Pumps leave the works with a little mineral oil inside, and their suction port has to stay closed against drips and dirt until a pipe is fitted. A 3 mm steel plate covers the port and will be cut to the same outline as this seal.

- Port: 56 mm opening in a flat machined face. Around it are four M12 holes at 50.8 x 88.9 mm, centred on the opening.
- Only two bolts are fitted, in diagonally opposite holes, and tightened by hand tools.
- The face is 124 mm high. It is 71 mm wide, and 86 mm wide level with the opening.
- There is no pressure, only storage and transport.
- The customer throws it away; 2,000 are needed a year.

With two bolts and a thin plate the clamping is uneven, so the seal must be soft enough to follow. NBR sheet 1.5 mm thick does that and resists mineral oil. Pressed to 1.3 mm it is squeezed by 13%.

A flat outline can be punched from sheet with a steel-rule die, holes included. I make it 120 mm high and about 95 mm wide with rounded corners, so it covers nearly all of the face and overhangs it slightly at the sides.

There is no hole for the port itself. The sheet runs across the opening and closes it, which saves a cut and keeps oil off the plate. All four bolt holes are punched at 13.5 mm, so either diagonal pair can be used and the piece fits either way up. Between each hole and the edge of the opening some 16 mm of rubber remain to seal.

The part in CadQuery (millimetres):

```python
"""Suction gasket."""

import cadquery as cq

SUCTION_BOLTS = (50.8, 88.9)
GASKET_T = 1.5
PLATE_HOLE = 13.5
SUCTION_PLATE = [(33, 60, 12), (49, 0, 45)]

(corner_x, corner_y, corner_r), (side_x, side_y, side_r) = SUCTION_PLATE

outline = [
    (corner_x, corner_y),
    (side_x, side_y),
    (corner_x, -corner_y),
    (-corner_x, -corner_y),
    (-side_x, side_y),
    (-corner_x, corner_y),
]

result = (
    cq.Workplane("XY")
    .polyline(outline)
    .close()
    .extrude(GASKET_T)
    .edges("|Z and (<X or >X)")
    .fillet(side_r)
    .edges("|Z and (<Y or >Y)")
    .fillet(corner_r)
    .faces(">Z")
    .workplane(origin=(0, 0, GASKET_T))
    .rect(*SUCTION_BOLTS, forConstruction=True)
    .vertices()
    .hole(PLATE_HOLE)
)
```
